Sliding 6.7 mm down a pipette's tip holder, this part pushes off a disposable tip whose collar, 8.4 to 8.8 mm outside, sits 9 mm above the holder's end (the datum). The holder is 6.8 mm across at its end, 7.7 mm at 13 mm, 8.8 mm at 70 mm and 13 mm over a hexagon from 84 mm up to a flange at 105 mm; the handle's 23.5 mm mouth starts at 91.5 mm and has a 9 mm wide gap on one side. There, 14.8 mm off the axis, a driving rod of 3.6 mm ends in a shoulder at 104.8 mm, with a 2 mm neck and a 2.7 mm barb (45° back at 97 mm, point at 94.5 mm) below, and pushes with up to 45 N. The lowest 60 mm must enter a 14 mm tube, and the part comes off by hand for steaming at 121 °C; 20,000 a year.

Polypropylene takes the steam and lets a fork snap over the barb. One tapered core forms the whole bore.

The lower end stands 1.5 mm above the tip's collar. Its 8.0 mm bore clears the holder, which is 7.5 mm there, yet lands on an 8.4 mm collar. Outside it grows from 9.7 mm to 11.2 mm at 67.5 mm, then flares to 20.4 mm, over the hexagon and into the handle's mouth.

The fork's slot is 2.1 mm, so the barb spreads each arm 0.3 mm. The rod pushes off-centre, so a heel deepens the fork toward its root and the rim there is 2.05 mm thick. At 45 N the arms see about 4 MPa in bending.

Two cheeks fit the handle's gap with 0.2 mm a side and line up the fork before it meets the barb. The top stops 0.5 mm under the flange, which leaves travel to push the fork past the barb.

CAD program (build123d, mm):

```python
"""Ejector sleeve, upright. Its lower end lies on z = 0, which is 10.5 above the holder's end; the fork points along +X."""

import math
from build123d import *

DRAFT = 0.55  # degrees, on the long faces that a core or a mould half slides along
SLOPE = math.tan(math.radians(DRAFT))
PLAY = 0.2  # a side, between the cheeks and the handle's gap
SNUG = 0.1  # on the width of the fork's slot, over the neck
HANDLE_Z = 91.5
EDGE_R = 0.4
MOUTH_H = 16
ROD_X = 14.8
LATCH_GAP_W = 9
RIM_T = 2.5
SLEEVE_Z, SLEEVE_END_D, SLEEVE_BORE = 10.5, 9.7, 8
FLARE_Z, FLARE_D, FLARE_TOP_Z, FLARE_TOP_D, SLEEVE_WALL = 57, 11.2, 85, 20.4, 1.2
FLARE_BLEND_R = 30
FORK_H, FORK_W, FORK_END, FORK_ROOT, FORK_HEEL, SLEEVE_TOP_WALL = 7.5, 4.5, 16.6, 10.45, 4.5, 2.1
CHEEK_T, CHEEK_END, CHEEK_H = 1, 12.8, 6
SLEEVE_GAP = 0.5  # under the holder's flange, so that the fork can be pushed past the barb
NECK_D = 2
LATCH_D = 2.7
RIM_Z = HANDLE_Z + MOUTH_H
SLEEVE_L = RIM_Z - RIM_T - SLEEVE_GAP - SLEEVE_Z


def half_section(*points, plane=Plane.XZ):
    """A section on an upright plane through (across, z) points; a third number rounds that corner."""
    with BuildSketch(plane) as section:
        Polygon(*[point[:2] for point in points], align=None)
        for x, z, radius in (point for point in points if len(point) == 3):
            fillet(section.vertices().sort_by_distance((x, z, 0))[0], radius)
    return section.sketch


rise = (SLEEVE_L - FLARE_TOP_Z) * SLOPE
top_r, slot, under = FLARE_TOP_D / 2, NECK_D + SNUG, SLEEVE_L - FORK_H
low_r, high_r = SLEEVE_BORE / 2 + FLARE_Z * SLOPE, top_r - SLEEVE_TOP_WALL
high_z = FLARE_Z + (FLARE_TOP_Z - FLARE_Z) * (high_r - low_r) / (top_r - SLEEVE_WALL - low_r)
with BuildPart() as sleeve:
    # Fork that latches on the driving rod's neck, with a heel under its root; the barb spreads each arm 0.3
    with BuildSketch(Plane.XY.offset(SLEEVE_L)):
        Rectangle(FORK_END, FORK_W, align=(Align.MIN, Align.CENTER))
    extrude(amount=-FORK_H - FORK_HEEL, taper=DRAFT)
    side = half_section(
        (0, SLEEVE_L), (FORK_END, SLEEVE_L), (FORK_END, under), (ROD_X - LATCH_D / 2, under, 1),
        (top_r - 1, under - FORK_HEEL), (0, under - FORK_HEEL))
    extrude(side, FORK_W, both=True, mode=Mode.INTERSECT)
    with BuildSketch(Plane.XY.offset(under - FORK_HEEL)):
        with Locations((FORK_ROOT + 5, 0)):
            SlotOverall(10, slot - 2 * FORK_HEEL * SLOPE)
    extrude(amount=FORK_H + FORK_HEEL, taper=-DRAFT, mode=Mode.SUBTRACT)
    # Two cheeks key it in the handle's gap before the barb meets the fork
    with BuildSketch(Plane.XY.offset(SLEEVE_L)):
        with GridLocations(0, LATCH_GAP_W - 2 * PLAY - CHEEK_T, 1, 2):
            Rectangle(CHEEK_END, CHEEK_T, align=(Align.MIN, Align.CENTER))
    extrude(amount=-CHEEK_H, taper=DRAFT)
    # Tube and flare
    revolve(half_section(
        (0, 0), (SLEEVE_END_D / 2, 0, EDGE_R), (FLARE_D / 2, FLARE_Z, FLARE_BLEND_R), (top_r, FLARE_TOP_Z),
        (top_r + rise, SLEEVE_L), (0, SLEEVE_L)), Axis.Z)
    # The bore stops flaring early, which leaves a thick rim to carry the fork
    revolve(half_section(
        (0, 0), (SLEEVE_BORE / 2, 0), (low_r, FLARE_Z), (high_r, high_z),
        (high_r + (SLEEVE_L - high_z) * SLOPE, SLEEVE_L), (0, SLEEVE_L)), Axis.Z, mode=Mode.SUBTRACT)

result = sleeve.part
```
